The lower ends of a bicycle's fork are painted, and they get knocked in racks and scraped by stones. Each needs a protector. The datum is the axle's centre on the flat inner face, which must stay bare for the wheel.

- The fork end is 34 mm deep and 15 mm thick at the axle, with a half-round foot. It grows evenly to 42 x 21 mm at 104 mm up. The outer corners' radius grows from 5 to 9 mm. The depths are those at the inner face: from there the front and rear edges lean in by 3 degrees toward the outer face.
- The axle leans slightly to the outer face and comes out there 1 mm below the datum. Its head is 18 mm across and must stay reachable.
- An M5 mudguard screw enters 28 mm up.
- On the left, the brake's mounting begins 46 mm up.
- It sees stones, salt and sun.
- Two per bicycle, so 20,000 a year.

Stones and racks call for something that gives, so the guard is a 2 mm skin of EPDM rubber, moulded to the fork end's tapering shape. A flat sheet would wrinkle round the half-round foot.

It wraps the outer face, both edges and the foot, and is open on the inside, so the wheel still bears on bare metal. Contact adhesive holds it.

It reaches 42 mm up. That covers the part that gets knocked and stops 4 mm short of the left side's brake mounting. Two holes go through: 20 mm for the axle's head, set 1 mm low where the axle comes out, and 11 mm for the washers under the mudguard's stay. The shape is the same in front and behind, so one moulding fits both fork ends.

The mudguard's hole is wider than its screw needs. A 6 mm hole would pass only the screw, so the mudguard's stay would be clamped on 2 mm of rubber, which creeps until the screw works loose, and a loose stay can catch in the front wheel. At 11 mm the hole takes two M5 washers, each 10 mm across and 1 mm thick. They fill the skin's 2 mm and carry the stay on the fork end itself, so they must go in whenever a mudguard is fitted.

The model, in FreeCAD:

```python
"""Tip guard."""

import math
import FreeCAD as App
import Part
from FreeCAD import Vector

DRAFT = 3
AXLE_SEAT = 19
FRONT_EYELET = (0, 28)
WASHER_D = 10  # two M5 washers carry the mudguard's stay on the fork end
BLADE = ((34, 15, 5), (42, 21, 9))
END_L = 104
TIP_H = 42
GUARD_T = 2
FOOT = 1  # the sides start this far below z = 0 and are trimmed flat


def blade_size(y):
    return [a + (b - a) * y / END_L for a, b in zip(*BLADE)]


def blade_points(y, grow=0):
    """Foot of the drafted side, then start, middle and end of the rounded top corner."""
    d, t, r = blade_size(y)
    w, h, r = d / 2 + grow, t + grow, r + grow
    draft = math.radians(DRAFT)
    corner = w - h * math.tan(draft)
    setback = r * math.tan(math.radians(45 - DRAFT / 2))
    middle = math.radians(45 + DRAFT / 2)
    return (
        (w + FOOT * math.tan(draft), -FOOT),
        (corner + setback * math.sin(draft), h - setback * math.cos(draft)),
        (corner - setback + r * math.cos(middle), h - r + r * math.sin(middle)),
        (corner - setback, h),
    )


def blade_section(y, grow=0):
    points = blade_points(y, grow)
    foot, side, mid, top = [Vector(x, y, z) for x, z in points]
    foot2, side2, mid2, top2 = [Vector(-x, y, z) for x, z in points]
    return Part.Wire([
        Part.makeLine(foot2, foot),
        Part.makeLine(foot, side),
        Part.Arc(side, mid, top).toShape(),
        Part.makeLine(top, top2),
        Part.Arc(top2, mid2, side2).toShape(),
        Part.makeLine(side2, foot2),
    ])


def blade_body(length, grow=0):
    foot, side, mid, top = [Vector(x, 0, z) for x, z in blade_points(0, grow)]
    axis_foot = Vector(0, 0, foot.z)
    axis_top = Vector(0, 0, top.z)
    profile = Part.Wire([
        Part.makeLine(axis_foot, foot),
        Part.makeLine(foot, side),
        Part.Arc(side, mid, top).toShape(),
        Part.makeLine(top, axis_top),
        Part.makeLine(axis_top, axis_foot),
    ])
    nose = Part.Face(profile).revolve(Vector(0, 0, 0), Vector(0, 0, -1), 180)
    blade = Part.makeLoft([blade_section(y, grow) for y in (0, length)], True, True)
    below = Part.makeBox(60, 80, 2 * FOOT, Vector(-30, -30, -2 * FOOT))
    return nose.fuse(blade).cut(below)


guard = blade_body(TIP_H, GUARD_T).cut(blade_body(TIP_H + 1))
for at, d in (((0, -1), AXLE_SEAT + 1), (FRONT_EYELET, WASHER_D + 1)):
    guard = guard.cut(Part.makeCylinder(d / 2, 30, Vector(at[0], at[1], 0)))

result = guard
Part.show(result)
```
